The 2 mm floor of a V-belt guard has a slot 36 mm wide, open at the rear, so that the guard can be pushed on past a gearmotor's upright shaft; we need something to shut the slot behind the shaft and keep fingers out. With the shaft's middle as datum, the slot runs back to the floor's edge at 108 mm, the shaft is 30 mm thick and moves 15 mm each way when the belts are tightened, and the floor has two M4 clinch nuts at 85 mm back and 25 mm each side. Out to 50 mm from the datum only 4 mm are free between the floor's underside and the gearmotor, whose round top is 64 mm across and moves with the shaft; behind the floor's edge there is room for another 30 mm of plate, and the piece must come off again for belt changes; 150 a year.

Nothing loads this piece but a finger, so a flat plate is enough: 2 mm sheet steel, laser-cut and powder coated. It lies under the floor and uses half of the 4 mm above the gearmotor.

The plate follows the shaft. At its rearmost setting the shaft reaches 30 mm back, so a fixed plate could start no nearer than 40 mm, to keep 10 mm from the turning shaft. With the shaft foremost, the gearmotor's top ends 17 mm behind the datum, and such a plate leaves 23 mm of the slot open before it, under the running belts.

The plate is therefore 97 mm long and slides 15 mm each way on its screws, in two screw slots of 4.5 x 34.5 mm whose middles lie 60 mm behind its front edge. It is 64 mm wide, so it overlaps the floor's 36 mm slot by 14 mm on each side, and the screw slots sit in those overlaps, over the clinch nuts. Its screws are loosened before the belts are tightened, and it is then set 10 mm behind the shaft, where the gearmotor's top reaches under its edge across the whole slot. At the foremost setting it ends at 107 mm, just inside the floor's edge; at the rearmost it stands 29 mm out behind the floor. The program draws it at the middle setting, from 25 to 122 mm.

Two M4 screws from below release it, and the guard can then be drawn off past the shaft. The corners have a 4 mm radius, for the hands that fit it.

CAD program (build123d, mm):

```python
"""Slot cover."""

from build123d import *

UP = (0, 0, 1)
RIGHT = (1, 0, 0)
BACK = (0, 1, 0)
CUT = Mode.SUBTRACT
CLEAR = {3: 3.4, 4: 4.5, 5: 5.5, 6: 6.6, 8: 9, 10: 11, 12: 13.5, 16: 18}


def about(middle, width):
    return (middle - width / 2, middle + width / 2)


def grid(xs, ys, zs):
    xs, ys, zs = (v if isinstance(v, (list, tuple)) else [v] for v in (xs, ys, zs))
    return [(x, y, z) for x in xs for y in ys for z in zs]


SHEET = 2
SLOT_COVER_Y, SLOT_COVER_SCREWS = (25, 122), grid(about(0, 50), 85, 0)  # from the gearmotor's shaft at its middle setting
TAKE_UP = 15  # the gearmotor slides so far each way for its V-belts, and the cover follows it


def outline(points, plane=Plane.XY):
    """A polygon; a third number rounds that corner."""
    area = sum(a[0] * b[1] - b[0] * a[1] for a, b in zip(points, [*points[1:], points[0]]))
    with BuildSketch(plane) as sketch:
        Polygon(*[p[:2] for p in (points if area > 0 else points[::-1])], align=None)
        for u, v, radius in (p for p in points if len(p) == 3):
            fillet(sketch.vertices().sort_by_distance((u, v, 0))[0], radius)
    return sketch.sketch


def across(axis, value):
    """The sketch plane square to an axis: (y, z) for X, (x, z) for Y, (x, y) for Z."""
    return {"X": Plane.YZ.offset(value), "Y": Plane.XZ.offset(-value), "Z": Plane.XY.offset(value)}[axis]


def prism(axis, span, points, mode=Mode.ADD):
    extrude(outline(points, across(axis, span[0])), span[1] - span[0], dir={"X": RIGHT, "Y": BACK, "Z": UP}[axis], mode=mode)


def slot(axis, span, centres, length, width, turn=0, mode=CUT):
    with BuildSketch(across(axis, span[0])) as sketch:
        with Locations(*centres):
            SlotOverall(length, width, rotation=turn)
    extrude(sketch.sketch, span[1] - span[0], dir={"X": RIGHT, "Y": BACK, "Z": UP}[axis], mode=mode)


def oblong(u, v, radius=None):
    return [(a, b, radius) if radius else (a, b) for a, b in ((u[0], v[0]), (u[1], v[0]), (u[1], v[1]), (u[0], v[1]))]


with BuildPart() as part:  # shuts the guard floor's slot behind the shaft
    prism("Z", (-SHEET, 0), oblong(about(0, 64), SLOT_COVER_Y, 4))
    slot("Z", (-SHEET, 0), SLOT_COVER_SCREWS, CLEAR[4] + 2 * TAKE_UP, CLEAR[4], 90)  # set 10 behind the shaft after each tightening

result = part.part
```
